We need the removable cover for a control box that sits under the load deck of an outdoor machine. Take the box's centre and the tops of its lid posts as datum.

There are ten posts with M4 threads, at (±124, 0), (±124, ±92) and (±41.3, ±92) mm. The cover rests on them. Around the posts a foam seal, 264 x 200 mm outside with an opening of 218 x 154 mm, pushes up against it. The deck's underside is 18 mm above the posts, and the screws have heads 2.2 mm high. The cover carries no load apart from the foam's push. It gets rain and splashed mud, and comes off only for service. Make 400 a year.

With only a soft seal to press down, a plain flat sheet is enough: 5052 aluminium, 2 mm thick, which stands the wet without paint. It weighs 264 x 200 x 2 mm³ x 2.7 g/cm³ = 0.29 kg.

The outline is 264 x 200 mm with 8 mm corners, so it covers the whole seal. The screws are no more than 92 mm apart, which keeps the sheet down on the foam without a folded edge. With no bends, the part comes off the laser ready to tumble.

The holes are 5 mm for M4 screws. That gives 0.5 mm of play all round, to take up errors between ten posts. Sheet and screw heads together rise 4.2 mm above the posts, leaving 13.8 mm to the deck.

CAD program (CadQuery, mm):

```python
"""Box lid."""

import cadquery as cq

LEFT, RIGHT = 1, -1
SIDES = (LEFT, RIGHT)
BOX_WIDTH = 230
BOX_DEPTH = 166
BOX_SHEET = 2
BOX_FLANGE = 17
LID_SIZE, RIM_WINDOW = (BOX_WIDTH + 2 * BOX_FLANGE, BOX_DEPTH + 2 * BOX_FLANGE), (218, 154)
LID_X, LID_Y = (size / 2 - 8 for size in LID_SIZE)
LID_SCREWS = [(side * LID_X, 0) for side in SIDES] + [(third * LID_X / 3, way * LID_Y) for third in (-3, -1, 1, 3) for way in (-1, 1)]
thickness = BOX_SHEET
hole = 5
window = False

plate = (
    cq.Workplane("XY")
    .rect(*LID_SIZE)
    .extrude(thickness)
    .edges("|Z")
    .fillet(8)
    .cut(cq.Workplane("XY").pushPoints(LID_SCREWS).circle(hole / 2).extrude(thickness))
)
if window:
    plate = plate.cut(cq.Workplane("XY").rect(*RIM_WINDOW).extrude(thickness).edges("|Z").fillet(3))

result = plate
```
